A small gearhead is mounted by this part, which also holds its output bearings. The bracket has a 16 mm centring bore and four M2 screws on a 19 mm circle. Behind that mounting face, the ring gear starts at 6.3 mm: 23 mm outside, an M21 x 0.5 inner thread, then a 20.2 mm register 4.6 to 6.1 mm inside it. Two bearings, 13 mm outside and 5 mm wide, lie from 1 mm in front of the face to 4 mm behind, and from 5 to 10 mm behind, with a 1 mm spacer between their inner rings. A 17.8 mm disc turns from 10.4 mm back. The belt pulls with 60 N, 10 mm in front of the face, and the torque is 0.7 Nm.

The belt puts 175 N on the front bearing and 115 N on the rear one, so both seats belong in one stiff piece. It is turned from stainless 303 and drilled.

The front bearing sits partly inside the 16 mm pilot, 1 mm long, which brings it closer to the belt. Both seats are 13.005 mm, so the outer rings slide in. A rib 0.95 mm wide separates them. It is narrower than the 1 mm spacer, so the inner rings meet the spacer first and the balls carry no pressing force.

The M2 holes have 4 mm of full thread. They leave 2 mm to the bearing seat and 1 mm to the 23 mm outside.

At the rear the M21 thread pulls the cap home, and a 20.18 mm spigot, 1.5 mm long, centres it in the ring. The spigot is bored to 18.4 mm to clear the turning disc by 0.3 mm all round.

The model, in build123d:

```python
"""Front cap. Screwed into the ring gear, M21 x 0.5, and centred by a skirt round the output disc."""

from build123d import *

EDGE, FINE_EDGE = 0.3, 0.15
BEARING_FIT = 0.01
SLIDE = 0.02
PLAY = 0.05
M2 = 2
GEARHEAD_D = 23
NOSE_L = 6.3
PILOT_D, PILOT_L, MOUNT_PCD, MOUNT_HOLES, MOUNT_DEPTH = 16, 1, 19, 4, 4  # mounting face
RING_TIP_D = 18.4
RING_THREAD = 21
THREAD_EDGE = 0.4
RELIEF_W = 0.9
REGISTER_D = 20.2
REGISTER_L = 1.5
NOSE_SPIGOT = 5.8
OUTPUT_BEARING_D = 13
OUTPUT_SEAT_L = 5
RIB_BORE = 11.5
SPACER_L = 1
OUTPUT_SEAT_D = OUTPUT_BEARING_D + BEARING_FIT / 2  # the middle of H6
SPIGOT_D = REGISTER_D - SLIDE
RIB_Z = OUTPUT_SEAT_L - PILOT_L
RIB_END_Z = RIB_Z + SPACER_L - PLAY  # narrower than the spacer, so that nothing is pressed through the balls
SKIRT_Z = RIB_Z + SPACER_L + OUTPUT_SEAT_L
LOW = (Align.CENTER, Align.CENTER, Align.MIN)
CUT = Mode.SUBTRACT


def round_step(d, z0, z1, mode=Mode.ADD):
    """A turned diameter, or a bore, from z0 to z1."""
    with Locations((0, 0, z0)):
        Cylinder(d / 2, z1 - z0, align=LOW, mode=mode)


def rims(builder, *places):
    """The circular edges at each (diameter, z)."""
    return [e for e in builder.edges().filter_by(GeomType.CIRCLE) for d, z in places
            if abs(2 * e.radius - d) < 1e-3 and (e.arc_center - Vector(0, 0, z)).length < 1e-3]


back = NOSE_L + NOSE_SPIGOT
with BuildPart() as p:
    round_step(GEARHEAD_D, 0, NOSE_L)
    round_step(PILOT_D, -PILOT_L, 0)
    round_step(SPIGOT_D, NOSE_L, back)
    round_step(RING_THREAD, NOSE_L + RELIEF_W, back - REGISTER_L)
    Hole(RIB_BORE / 2)
    round_step(OUTPUT_SEAT_D, -PILOT_L, RIB_Z, CUT)
    round_step(OUTPUT_SEAT_D, RIB_END_Z, back, CUT)
    round_step(RING_TIP_D, SKIRT_Z, back, CUT)
    chamfer(rims(p, (GEARHEAD_D, 0)), EDGE)
    chamfer(rims(p, (RING_THREAD, back - REGISTER_L)), THREAD_EDGE)
    chamfer(rims(p, (GEARHEAD_D, NOSE_L), (PILOT_D, -PILOT_L), (SPIGOT_D, back),
                 (OUTPUT_SEAT_D, -PILOT_L), (OUTPUT_SEAT_D, SKIRT_Z)), FINE_EDGE)
    with PolarLocations(MOUNT_PCD / 2, MOUNT_HOLES):
        round_step(M2, 0, MOUNT_DEPTH, CUT)
        round_step(0.8 * M2, 0, MOUNT_DEPTH + 0.8, CUT)

result = p.part
```
